Users turn this piece by its rim to change objectives, several times a lesson. Datum: its own axis, with z = 0 at the back of the nosepiece's fixed dish and z toward the objectives.

It takes four RMS objectives (20.32 x 0.706 mm thread), 90 degrees apart. Their axes lean 24 degrees and meet on the rotor's axis at z −31; their shoulders seat 58 mm from that point.

It runs on 24 balls of 2.381 mm, at 34.5 mm radius, centres at z 12.15. The fixed dish inside is 73.4 mm across and ends at z 11.3, as does its 19 mm hub. An 8 mm stud passes through the middle; a 13 mm washer on it bears at z 14.5 with 46 N. A hardened click ring, 0.8 mm thick and 53 to 64 mm in diameter, has its free face at z 12.2. Four M2 screws hold it by inner tabs at 22.5 mm radius, midway between ports.

Dust must stay out. Turning takes 260 N mm. 20,000 a year.

Four leaning ports on a dome would mean much milling from bar. Zinc die casting forms the dome, rim and bosses in one shot and takes chrome well, which suits a part that is handled all day.

The dome is a shell about 5 mm thick, centred on the point where the port axes meet, so each port has the same wall. Each gets a flat 25 mm face and a thread about 4.5 mm long. Faces and threads are cut after casting, because they aim the objectives.

The ledge at z 13 is machined as well. It carries the ball groove, 0.34 mm deep, and the click ring. The stud's hole is 8.1 mm, deliberately loose: the balls centre the rotor, not the stud.

The rim is 80 mm across, so turning takes 260/40 = 6.5 N. Twenty shallow flutes give grip. Its lip reaches back to z 4.5 round the dish, with a gap of about 0.4 mm, and so keeps dust out.

The part in FreeCAD (millimetres):

```python
"""Nosepiece rotor."""

import math
import FreeCAD as App
import Part
from FreeCAD import Vector

DRAFT = 1
STOCK = 0.4  # left on a casting where it is machined
COARSE_PITCH = {2: 0.4, 2.5: 0.45, 3: 0.5, 4: 0.7, 6: 1}
UP, DOWN = Vector(0, 0, 1), Vector(0, 0, -1)


def polar(radius, angle):
    return radius * math.cos(math.radians(angle)), radius * math.sin(math.radians(angle))


TILT = 24
PORT_REACH = 58
APEX = 31
PORTS = 4
PORT = [
    App.Placement(Vector(0, 0, -APEX), App.Rotation(UP, 180 - k * 360 / PORTS) * App.Rotation(Vector(0, 1, 0), TILT))
    * App.Placement(Vector(0, 0, PORT_REACH), App.Rotation())
    for k in range(PORTS)
]
RMS_D = 20.32
PORT_FACE_D = 25
ROTOR_D, ROTOR_TOP, ROTOR_PARTING, ROTOR_LEDGE, ROTOR_SPHERES = 80, 4.5, 7, 13, (54.5, 59.6)
DISH_H = 11.3
ROTOR_HUB_D = 19
ROTOR_BORE = 8.1
LEDGE_D = 73.6
STUD_L = 12
RACE_R = 34.5
RACE_Z = (DISH_H + ROTOR_LEDGE) / 2
RACE_BALL = 2.381
RACE_GROOVE = 2.5
TURRET_SPRING_FITTED, TURRET_WASHER = 7.8, 1  # keeps the rotor on its balls against the detent
ROTOR_SEAT = DISH_H + STUD_L - TURRET_SPRING_FITTED - TURRET_WASHER
DETENT_ANGLE = 225
CLICK_SCREWS = [polar(22.5, DETENT_ANGLE + k * 360 / PORTS) for k in range(PORTS)]


def ring(outer, inner, height):
    return Part.makeCylinder(outer / 2, height).cut(Part.makeCylinder(inner / 2, height))


def pegs(places, d, z):
    """Bosses of diameter d at z[0], narrowing downward to z[1]."""
    height = z[0] - z[1]
    tip = d / 2 - height * math.tan(math.radians(DRAFT))
    return [Part.makeCone(d / 2, tip, height, Vector(x, y, z[0]), DOWN) for x, y in places]


def tapped(at, size, depth):
    """What drill and tap take out, upward from at."""
    pitch = COARSE_PITCH[size]
    d, drilled = size - pitch, depth + 2 * pitch
    thread = Part.makeCylinder(size / 2, depth + 0.5, at - UP * 0.5)
    drill = Part.makeCylinder(d / 2, drilled - depth, at + UP * depth)
    point = Part.makeCone(d / 2, 0.05, 0.3 * d, at + UP * drilled)
    return thread.multiFuse([drill, point])


def flutes(count, d, radius, z, lean):
    """Round grooves of a grip; they start at radius and lean inward toward z[1]."""
    way = Vector(-math.sin(math.radians(lean)), 0, math.cos(math.radians(lean)))
    flute = Part.makeCylinder(d / 2, z[1] - z[0], Vector(radius, 0, z[0]), way)
    return [flute.rotated(Vector(0, 0, 0), UP, (k + 0.5) * 360 / count) for k in range(count)]


def race():
    """The balls' groove in the rotor."""
    return Part.makeTorus(RACE_R, RACE_GROOVE / 2, Vector(0, 0, RACE_Z - (RACE_GROOVE - RACE_BALL) / 2))


def rotor_casting():
    inner, outer = ROTOR_SPHERES

    def on(sphere, r):
        return Vector(r, 0, math.sqrt(sphere**2 - r**2) - APEX)

    ledge, hub = ROTOR_LEDGE - STOCK, DISH_H + 0.5
    rim = Part.makePolygon([
        on(inner, 30.5),
        Vector(31, 0, ledge),
        Vector(LEDGE_D / 2, 0, ledge),
        Vector(37.1, 0, ROTOR_TOP),
        Vector(38.5, 0, ROTOR_TOP),
        Vector(38.6, 0, ROTOR_PARTING),
        Vector(ROTOR_D / 2, 0, ROTOR_PARTING),
        on(outer, 39.9),
    ])
    outside = Part.Arc(on(outer, 39.9), on(outer, 25), on(outer, 7.4)).toShape()
    middle = Part.makePolygon([
        on(outer, 7.4),
        Vector(7.2, 0, ROTOR_SEAT),
        Vector(3.4, 0, ROTOR_SEAT),
        Vector(3.7, 0, hub),
        Vector(ROTOR_HUB_D / 2, 0, hub),
        on(inner, 10.3),
    ])
    inside = Part.Arc(on(inner, 10.3), on(inner, 25), on(inner, 30.5)).toShape()
    profile = Part.Face(Part.Wire(rim.Edges + [outside] + middle.Edges + [inside]))
    casting = profile.revolve(Vector(0, 0, 0), UP, 360)
    casting = casting.cut(flutes(20, 11, ROTOR_D / 2 + 4.25, (ROTOR_PARTING - 0.5, 17), 2.5))
    return casting.multiFuse(pegs(CLICK_SCREWS, 6, (21, ledge))).removeSplitter()


rotor = rotor_casting()
rotor = rotor.cut(ring(LEDGE_D, 30, ROTOR_LEDGE))
rotor = rotor.cut(race())
rotor = rotor.cut(Part.makeCylinder(ROTOR_BORE / 2, ROTOR_SEAT))
rotor = rotor.cut([tapped(Vector(x, y, ROTOR_LEDGE), 2, 5) for x, y in CLICK_SCREWS])

port_cutter = Part.makeCylinder(RMS_D / 2, 6, Vector(0, 0, -6)).fuse(Part.makeCylinder(PORT_FACE_D / 2, 3))
rotor = rotor.cut([port_cutter.transformed(port.toMatrix()) for port in PORT])

result = rotor.removeSplitter()
Part.show(result)
```
